This lid closes a junction box on the foot of a plasma tube cutter. It covers the top and both ends of an open channel and brings the cables in from above. The datum is the channel's centre on the foot; x points to the machine's front, y along the box.

- Channel: 46 mm in x with 1.5 mm walls, 99.4 mm in y, 42 mm high. Plug sockets reach 9 mm in through its back wall.
- The foot has M4 threads at x 0, y ±59.5.
- Two bench bolts with 20 mm washers stand at x -9, y ±73, and a spanner must reach them with the lid on.
- Four M12 x 1.5 cable glands, 15 mm across flats, with nuts inside.
- Three indicator lights on the board, at x 1 and y 26, 8 and -10, must be visible.
- Sparks fall on it now and then. The technician opens it with a hand tool.

Top, two ends and two fixing flanges make a hat section, so I laser cut 1.5 mm DC01 and bend it four times. Steel takes the sparks, where a plastic cover would mark and melt.

Inside it is 100 mm long and 42.6 mm high, 0.3 mm clear of the channel at each end and 0.6 mm above it. That slit keeps sparks out but isn't dust-tight. In the two top bends a channel with square corners would have no gap at all: it would just touch their 1.5 mm inside radius, and the lid could ride up on it. So I ask the channel's designer for a 1 mm chamfer on its four top corners, which leaves 0.3 mm there too.

The flanges are 13 mm wide, with a 4.5 mm hole for one M4 screw each. A plain flange would run into the bench bolts' washers, so a 22 mm arc is cut from each edge, leaving about 3 mm beside the screw hole.

The glands have 12.2 mm holes at x 12, at 24 mm pitch. There they are away from the sockets at the back, and their nuts still clear the front wall by 0.8 mm. Three 4 mm sight holes lie straight above the lights. Left open, they would let sparks fall onto the live board, so a strip of 1 mm clear polycarbonate closes them from below: 24 x 90 mm, from x -4 to 20, with a 12.2 mm slot from each gland's centre to the strip's front edge, held by the gland nuts. Lid, strip and nut take 5.5 mm of the glands' 7 mm thread. Sparks will pit the strip in time, and then it is changed: with the lid off and the nuts loosened it slides out toward the back, and the cables stay in.

CAD program (build123d, mm):

```python
"""Box lid."""

from build123d import *

CLEAR = {3: 3.4, 4: 4.5, 5: 5.5, 6: 6.6, 8: 9.0}
BENCH_PITCH = (400, 146)
SHEET, BEND_R = 1.5, 1.5
BOX_X, BOX_DEEP, BOX_LENGTH, BOX_HIGH, LID_FLANGE = -191, 46, 100, 42, 13
PORT_PITCH = 24
GLAND_X = 12
GLAND_HOLE = 12.2
PORTS = [(k - 1.5) * PORT_PITCH for k in range(4)]
LID_SCREW_Y = BOX_LENGTH / 2 + SHEET + 8
LID_RELIEF_D, LID_RELIEF_X, LID_RELIEF_Y = 22, -BENCH_PITCH[0] / 2 - BOX_X, BENCH_PITCH[1] / 2  # room for the ISO 7089 M10 washers of two bench bolts
BOARD_PLUGS = [(9, 26), (9, 8), (9, -10), (-9, 22)]  # J1 to J4
BOARD_LEDS, SIGHT_HOLE = [(x - 8, y) for x, y in BOARD_PLUGS[:3]], 4


def mirrored(half):
    """A symmetric outline from its right half, bottom to top."""
    return [*half, *[(-x, y) for x, y in reversed(half)]]


def through(points, diameter):
    with Locations(*points):
        Hole(diameter / 2)


def bent_section(plane, outside, inside):
    """A sheet's section between two polylines: each corner gets the bend radius on its hollow side."""
    with BuildSketch(plane) as section:
        Polygon(*outside, *reversed(inside), align=None)
        for before, a, b, after in zip(outside, outside[1:], inside[1:], outside[2:]):
            left = (a[0] - before[0]) * (after[1] - a[1]) > (a[1] - before[1]) * (after[0] - a[0])
            for corner, radius in zip((b, a) if left else (a, b), (BEND_R, BEND_R + SHEET)):
                fillet(section.vertices().sort_by_distance(corner)[0], radius)
    return section.sketch


LID_UNDER = BOX_HIGH + 0.6  # the channel's top corners need a chamfer of 1, asked of its designer, to clear the bends

a, b, end = BOX_LENGTH / 2 + SHEET, BOX_LENGTH / 2, BOX_LENGTH / 2 + SHEET + LID_FLANGE
with BuildPart() as part:
    outside = mirrored([(end, SHEET), (a, SHEET), (a, LID_UNDER + SHEET)])
    inside = mirrored([(end, 0), (b, 0), (b, LID_UNDER)])
    extrude(bent_section(Plane.YZ, outside, inside), BOX_DEEP / 2, both=True)
    through([(0, -LID_SCREW_Y), (0, LID_SCREW_Y)], CLEAR[4])
    through([(LID_RELIEF_X, -LID_RELIEF_Y), (LID_RELIEF_X, LID_RELIEF_Y)], LID_RELIEF_D)
    through(BOARD_LEDS, SIGHT_HOLE)  # closed from below by a clear strip, which the gland nuts hold
    through([(GLAND_X, y) for y in PORTS], GLAND_HOLE)

result = part.part
```
